A laser scanner on a warehouse carrier must be set level after assembly and lifted out from above. Design the plate that it stands on.

The scanner weighs 0.5 kg. Its round base is 76 mm across, with four M3 threads underneath on a 56 mm circle. Two plug sockets of 12 mm diameter stick out of its rear, 17 mm to each side of the middle, and reach 42 mm back. Scanner and plate together have to pass through round openings of 100 mm. Below is a fixed steel bridge, about 15 mm under the scanner's base, which can hold threads wherever you want them. The setting is made with a hand key from straight above, with the scanner in place, and must hold while the carrier drives over sills. Yearly need: 200.

Three points define a plane, so three M4 screws set the level, each drawing the plate down on a spring. Four would fight each other.

The plate is a 98 mm disc, which passes the 100 mm openings with 1 mm to spare all round. The screw holes lie 43 mm from the centre. There the 7 mm heads clear the scanner's base by 1.5 mm, so a key reaches them from above. One screw sits at the rear, in the 22 mm space between the two sockets.

From that screw to the line through the other two is 64.5 mm. One turn, 0.7 mm, tilts the scanner by 0.6°, fine enough to set by hand.

Four 3.4 mm holes take the scanner's own screws from below. The disc is laser cut from 3.04 mm aluminium sheet, flat and without threads, then tumbled and anodised.

The model, in OpenSCAD:

```openscad
// Levelling plate. Drawn down on three springs by screws that are turned from above

$fn = 96;

THICK = 3.04;
CLEAR_3 = 3.4;
CLEAR_4 = 4.5;
SCANNER_PCD = 56;
LEVEL_D = 98;
LEVEL_R = 43;
LEVEL_SCREWS = [for (a = [0, 120, 240]) [LEVEL_R * sin(a), LEVEL_R * cos(a)]];

function ring(pcd, count, start = 45) =
    [for (k = [0 : count - 1]) pcd / 2 * [cos(start + k * 360 / count), sin(start + k * 360 / count)]];

module plate() {
    translate([0, 0, -THICK])
        linear_extrude(THICK)
            difference() {
                circle(d = LEVEL_D, $fn = 192);
                for (p = LEVEL_SCREWS)
                    translate(p) circle(d = CLEAR_4);
                for (p = ring(SCANNER_PCD, 4))
                    translate(p) circle(d = CLEAR_3);
            }
}

plate();
```
